We need the visible upper cover of a small desk robot's round base. It holds the bearing bush on which the robot turns. Heights are from the desk, radii from the turning axis.

- Bush: body 20.3 mm across with crush ribs to 20.8, lower end at 6.8; flange 24 mm across, from 10.6 to 11.6; a key 1.6 wide at +x.
- A wave washer, 23.8 × 20.9, pushes up at 6.8 round the bush with 5 N.
- The neck's ball, radius 17.4, is centred at 24.8. Beyond radius 15, stay below 12: the head swings there.
- Base bottom: lip 59.1 across, from 3.7 to 5. Three 2 mm thread-forming screws on radius 23, the first at +y, reach from 3.8 to 7.8.
- Steel weight with its top at 5.2, under a 1.5 mm foam ring of mean radius 17, to be squeezed to 1 mm.

A hand presses down with 50 N through the bush. Indoors, dusty; 30,000 a year.

The cover has to seat a bush, close the base and look clean, 30,000 times a year, so it is moulded in white ABS with 1.8 mm walls. Everything draws vertically from the skirt's lower edge.

A hub about 1.6 mm thick surrounds the bush. The flange rests on a ledge at 10.6 mm; 50 N on its roughly 92 mm² makes 0.5 MPa. A keyway stops the bush from turning. A collar rises round the ball to 12.5 mm and leaves a gap of about 0.35 mm to it, which keeps out most dust. Outside it the dome starts at 11.3 mm and falls away, under the swinging head.

Six ribs end at 6.2 mm, which squeezes the foam to 1 mm and stops the weight from rattling. Six gussets stiffen the hub, and their ends centre the wave washer. Three 4 mm bosses have 1.6 mm pilot holes, deeper than the screws reach. The skirt clears the lip by 0.15 mm. Five rings of blind dimples, 0.5 mm deep, cover the dome.

The model, in CadQuery:

```python
"""Base top."""

import math

import cadquery as cq

RIB_DRAFT = 0.6
FIT = 0.1
LARGE_PILOT = 1.6
BASE_R, SKIRT_Z, RIM_Z = 31.5, 3.6, 8.6
DOME_R, DOME_Z = 14.9, 11.3
COLLAR_R, COLLAR_BORE_R, COLLAR_Z = 14.2, 12.8, 12.5
DIMPLE_D, DIMPLE_DEPTH, DIMPLE_R, DIMPLE_PITCH = 1.6, 0.5, 17, 3.1
DIMPLE_COUNTS = (36, 39, 42, 45, 48)
BASE_WALL = 1.8
FLOOR_Z = 2.2
BASE_SCREW_R = 23
BASE_BOSS_D = 4
BASE_BOSS_Z = 3.8
BASE_PILOT_Z = 8.3
WEIGHT_T = 3
CLAMP_R = 17
CLAMP_W = 7
CLAMP_GAP = 1
JOURNAL_Z = 6.4
THRUST_Z = 11.6
WAVE_OD = 23.8
WAVE_H = 0.4
BUSH_R = 10.3
BUSH_FLANGE_T = 1
BUSH_Z = JOURNAL_Z + WAVE_H
BUSH_KEY = 1.6


def dome_z(r):
    return DOME_Z + (RIM_Z - DOME_Z) * (r - DOME_R) / (BASE_R - DOME_R)


BASE_SCREWS = [(BASE_SCREW_R * math.cos(math.radians(a)), BASE_SCREW_R * math.sin(math.radians(a))) for a in (90, 210, 330)]

seat_z, skirt_r, hub_r, rib_z = THRUST_Z - BUSH_FLANGE_T, BASE_R - BASE_WALL, BUSH_R + 1.6, FLOOR_Z + WEIGHT_T + CLAMP_GAP

points = [
    (BASE_R, SKIRT_Z), (BASE_R - 0.1, RIM_Z), (DOME_R, DOME_Z), (COLLAR_R, COLLAR_Z), (COLLAR_BORE_R, COLLAR_Z), (COLLAR_BORE_R - 0.2, seat_z),
    (BUSH_R + 0.4, seat_z), (BUSH_R + 0.06, seat_z - 0.3), (BUSH_R + 0.01, BUSH_Z), (hub_r - 0.05, BUSH_Z), (hub_r, DOME_Z - BASE_WALL),
    (DOME_R, DOME_Z - BASE_WALL), (skirt_r - 0.1, dome_z(skirt_r) - BASE_WALL), (skirt_r, SKIRT_Z),
]
corners = (
    cq.selectors.NearestToPointSelector((BASE_R, RIM_Z, 0))
    + cq.selectors.NearestToPointSelector((DOME_R, DOME_Z, 0))
    + cq.selectors.NearestToPointSelector((COLLAR_R, COLLAR_Z, 0))
    + cq.selectors.NearestToPointSelector((hub_r, DOME_Z - BASE_WALL, 0))
)
section = cq.Sketch().polygon(points + points[:1]).vertices(corners).fillet(0.7).reset()
top = cq.Workplane("XZ").placeSketch(section).revolve(360, (0, 0, 0), (0, 1, 0))

# ribs that hold the weight down through its pad
ribs = (
    cq.Workplane("XY", origin=(0, 0, rib_z))
    .polarArray(CLAMP_R, 0, 360, 6)
    .slot2D(CLAMP_W - 1, 1)
    .extrude(dome_z(CLAMP_R) - 1.1 - rib_z, taper=-RIB_DRAFT)
)
top = top.union(ribs)

# gussets on the hub, whose ends centre the wave washer
gussets = (
    cq.Workplane("XY", origin=(0, 0, JOURNAL_Z - 0.4))
    .polarArray(hub_r + 0.4, 30, 360, 6)
    .rect(1.8, 1)
    .extrude(DOME_Z - BASE_WALL - JOURNAL_Z + 0.6, taper=-RIB_DRAFT)
)
top = top.union(gussets)
top = top.cut(cq.Workplane(obj=cq.Solid.makeCone(WAVE_OD / 2 + 0.3, WAVE_OD / 2 + 0.2, 1, pnt=cq.Vector(0, 0, BUSH_Z - 1))))

# screw bosses
bosses = (
    cq.Workplane("XY", origin=(0, 0, BASE_BOSS_Z))
    .pushPoints(BASE_SCREWS)
    .circle(BASE_BOSS_D / 2)
    .extrude(dome_z(BASE_SCREW_R) - 1.1 - BASE_BOSS_Z, taper=-RIB_DRAFT)
)
pilots = (
    cq.Workplane("XY", origin=(0, 0, BASE_BOSS_Z))
    .pushPoints(BASE_SCREWS)
    .circle(LARGE_PILOT / 2)
    .extrude(BASE_PILOT_Z - BASE_BOSS_Z)
)
top = top.union(bosses).cut(pilots)

# keyway for the bush
keyway = (
    cq.Workplane("XY", origin=(0, 0, seat_z - 2.2))
    .center(BUSH_R, 0)
    .rect(1.3, BUSH_KEY + 2 * FIT)
    .extrude(2.3, taper=-RIB_DRAFT)
)
top = top.cut(keyway)

dimple = cq.Solid.makeCone(DIMPLE_D / 2 - 0.08, DIMPLE_D / 2 + 0.08, 2 * DIMPLE_DEPTH)
for ring, count in enumerate(DIMPLE_COUNTS):
    r = DIMPLE_R + ring * DIMPLE_PITCH
    dimples = (
        cq.Workplane("XY", origin=(0, 0, dome_z(r) - DIMPLE_DEPTH))
        .polarArray(r, 0, 360, count)
        .eachpoint(lambda loc: dimple.moved(loc), True)
    )
    top = top.cut(dimples)

result = top
```
